- The broad link of a flat chain that crosses the instep and ankle of a riding boot.
- Joins two oblong wire links and hinges on their bars. The bars are 1.8 mm wire, or 2.5 mm at the chain's ends; the links are at least 15.7 mm wide inside.
- At least 10 mm wide on the boot, with nothing that scratches on the outside.
- A spring hook holds it: the throat is 5.3 mm and the room inside the bill 5.9 mm. The link must be too high to drop through the throat, yet fit inside.
- Pull: 150 N, without a lasting bend.
- Closed without heat; rain and sweat.
- 30 a spur, 6,000 a year.

At 6,000 a year a press tool pays its way. The link is cropped from half-hard nickel silver strip without scrap, curled, left open for the bars, and closed once.

The strip is 13 mm wide, which spreads the pull on the boot and leaves 2.7 mm of side room in the wire links. Each end is curled to 1.6 mm inside radius, so that the 2.5 mm bars fit as well. The crowned top makes the link 5.8 mm high: half a millimetre more than the hook's throat, and just inside its bill.

The seam is underneath, toward the boot, and is only butted. The crown therefore carries all the pull, 3.0 mm off its line: 150 N × 3.0 mm / 1.39 mm³, plus tension, is about 340 MPa, against about 400 MPa for the strip. Strip of 0.6 mm would see over 570 MPa, so I accept the weight of 0.8 mm.

The part in CadQuery (millimetres):

```python
"""Strip link."""

from math import cos, radians, sin
import cadquery as cq

JOINT = 0.2  # gap at the butted seam; the link stays closed by the temper of its half-hard strip
STRIP_T, STRIP_W, STRIP_CURL_R, STRIP_CROWN_R, STRIP_CROWN, STRIP_FLAT = 0.8, 13, 2, 6.3, 32, 0.7


def strip_run():
    """A crowned oval with its seam underneath, toward the boot."""
    crown = radians(STRIP_CROWN)
    curl_x = (STRIP_CROWN_R - STRIP_CURL_R) * sin(crown) + STRIP_FLAT * cos(crown)
    mid_x, mid_y = curl_x + STRIP_CURL_R * cos(crown / 2), -STRIP_CURL_R * sin(crown / 2)
    end_x, end_y = curl_x + STRIP_CURL_R * sin(crown), STRIP_CURL_R * cos(crown)
    crown_x, crown_y = STRIP_CROWN_R * sin(crown), end_y + STRIP_FLAT * sin(crown)
    top = crown_y + STRIP_CROWN_R * (1 - cos(crown))
    return (
        cq.Workplane("XY")
        .moveTo(JOINT / 2, -STRIP_CURL_R)
        .lineTo(curl_x, -STRIP_CURL_R)
        .threePointArc((mid_x, mid_y), (end_x, end_y))
        .lineTo(crown_x, crown_y)
        .threePointArc((0, top), (-crown_x, crown_y))
        .lineTo(-end_x, end_y)
        .threePointArc((-mid_x, mid_y), (-curl_x, -STRIP_CURL_R))
        .lineTo(-JOINT / 2, -STRIP_CURL_R)
        .wire()
    )


result = (
    cq.Workplane("YZ", origin=(JOINT / 2, -STRIP_CURL_R, 0))
    .rect(STRIP_T, STRIP_W)
    .sweep(strip_run())
)
```
